- Job: pass 240 W between a flat contact face and six copper heat pipes. The same part serves at the hot and the cold end.
- Pipes: 8 ±0.05 mm round, parallel, midway between the broad faces, at 4.9, 14.7 and 24.5 mm either side of the centre line.
- Datum is the end face where the pipes enter. Pipe tips lie 59.5 ±1 mm in and must stay shielded. Full diameter ends 46.5 ±1 mm in at one end of the unit, 52.5 mm at the other.
- The pipes slide in dry, have 0.3 mm walls and must stay below 250 °C. Each joint may cost 1 K at 40 W.
- Contact: four 16 x 21 mm transistor tabs within 45 x 45 mm, or a greased cold plate; flat within 0.05 mm.
- Clamp: 1,000 N, 250 N on each tab. The metal clamp also earths the pipes.
- Room: 70 mm wide, 15 mm thick. Mass: 90 g at most.
- Dry indoor cabinet; 4,000 a year.

A 1 K joint calls for solder, and the mass limit rules out copper: this shape would weigh 200 g, against 61 g in aluminium 6063-T6. Electroless nickel lets the aluminium take solder and still conduct to the clamp.

The block is 61 x 60 x 12 mm, so the longest pipe still ends 0.5 mm inside. Bores of 8.2 mm, 8.18 mm once plated, leave 0.09 mm a side for solder. A 0.5 mm chamfer at the entry leads the pipes in.

Because the pipes go in dry, each bore has two grooves, 2 mm wide and 1.6 mm deep, for solder paste. At 50° to the row they leave 1.4 mm under the contact face; pointed straight at it they would leave 0.3 mm. Under a tab's 0.74 MPa that 1.4 mm sees about 19 MPa.

The section is constant, so at 4,000 a year an extrusion supplies holes and grooves together. Only the broad faces, ends and bores are machined.

The part in build123d (millimetres):

```python
"""Block. Centred, bores along X, inner end toward +X. Either broad face takes the transistors or the cold plate."""

from build123d import *

PIPE_COUNT = 6
PIPE_PITCH = 9.8
BLOCK_LENGTH = 61
BLOCK_WIDTH = 60
BLOCK_THICKNESS = 12  # +-0.02; both broad faces flat within 0.02 and Ra 1.6
EDGE_BREAK = 0.2
BORE_D = 8.2  # H7; 8.18 after plating, for 0.09 of solder round a catalogue 8 mm heat pipe
MOUTH_CHAMFER = 0.5  # at the inner end, where it leads the pipe in
GROOVE_WIDTH = 2
GROOVE_DEPTH = 1.6
GROOVE_ANGLE = 50  # from the row of bores, where the metal is thickest
PIPE_OFFSETS = [(i - (PIPE_COUNT - 1) / 2) * PIPE_PITCH for i in range(PIPE_COUNT)]

centres = [(offset, 0) for offset in PIPE_OFFSETS]
with BuildPart() as block:
    with BuildSketch(Plane.YZ):
        Rectangle(BLOCK_WIDTH, BLOCK_THICKNESS)
        with Locations(centres):
            Circle(BORE_D / 2, mode=Mode.SUBTRACT)
    extrude(amount=BLOCK_LENGTH / 2, both=True)
    chamfer(block.faces().filter_by(Axis.Z).edges(), EDGE_BREAK)
    chamfer(block.edges().filter_by(GeomType.CIRCLE).group_by(Axis.X)[-1], MOUTH_CHAMFER)

    # Paste grooves
    with BuildSketch(Plane.YZ):
        with Locations(centres):
            SlotOverall(BORE_D + 2 * GROOVE_DEPTH, GROOVE_WIDTH, rotation=GROOVE_ANGLE)
    extrude(amount=BLOCK_LENGTH / 2, both=True, mode=Mode.SUBTRACT)

result = block.part
```
